Six of these hold the plastic cover of an underwater vehicle above its deck. Four of them also carry a sonar bracket that overhangs the bow.

Requirements:
- Deck top to cover underside: 96.4 mm.
- A stainless M6 screw comes up through a 6.6 mm hole in the plastic deck and reaches 10 mm past its top. Another comes down through an 8 mm hole in the 3.1 mm cover and reaches up to 13 mm past its underside.
- The cover comes off at every service, so the upper joint is opened often.
- From the bracket's weight in air, a post is pulled with up to 36 N or pressed with up to 54 N.
- Flooded with salt water in use.
- 180 a year.

The loads are small: 54 N would not trouble a thin plastic pillar. Two other points decide the post. Its upper thread is opened at every service, and its ends clamp against plastic.

Aluminium 6061-T6 holds an M6 thread well and is light. The post is turned from 20 mm bar to 96.4 mm and tapped 15 mm deep at both ends, which takes the 13 mm screw without bottoming. It is black anodised against salt water. In the threads the stainless screws rub that layer off, and bare aluminium against stainless corrodes and seizes in salt water. So both threads are packed with marine grease at assembly, and the upper one again at every service.

The 20 mm diameter is for the seat. Around the cover's 8 mm hole it leaves an area of 233 mm² inside the chamfer, against 45 mm² for a 12 mm bar, so the screw's clamping force doesn't dent the thin skin. Both ends are alike, so it can't be fitted upside down. A 0.5 mm chamfer keeps the rim from cutting into the plastic.

CAD program (CadQuery, mm):

```python
"""Cover post."""

import math
import cadquery as cq

PLATE = 15
UPPER_Z = 370
DECK_TOP = UPPER_Z + PLATE / 2
PORT_THREAD, POWER_THREAD = 11.11, 12.7  # two inch threads in the pitch table, not used on this post
PITCH = {3: 0.5, 4: 0.7, 5: 0.8, 6: 1, 10: 1.5, PORT_THREAD: 1.27, POWER_THREAD: 1.27}
WALL = 3.1
SLAB_Z = 477
POST_D = 20
POST_THREAD = (6, 15)


def core_d(d):
    return round(d - PITCH[d] + 0.04, 1)


def core_depth(d, depth):
    return depth + math.ceil(3.4 * PITCH[d]) / 2


def tapped(d, depth):
    """A blind thread below z = 0, with its core hole."""
    core, deep = core_d(d), core_depth(d, depth)
    return (
        cq.Workplane("XZ")
        .polyline([
            (0, 1),
            (d / 2, 1),
            (d / 2, -depth),
            (core / 2, -depth),
            (core / 2, -deep),
            (0, -deep - 0.3 * core),
        ])
        .close()
        .revolve(360, (0, 0, 0), (0, 1, 0))
    )


def pillar(d, length, thread, depth, edge=0.5):
    """A round bar, tapped at both ends."""
    hole = tapped(thread, depth)
    return (
        cq.Workplane("XY")
        .circle(d / 2)
        .extrude(length)
        .edges("%CIRCLE")
        .chamfer(edge)
        .cut(hole.rotate((0, 0, 0), (1, 0, 0), 180))
        .cut(hole.translate((0, 0, length)))
    )


result = pillar(POST_D, SLAB_Z - WALL - DECK_TOP, *POST_THREAD)
```
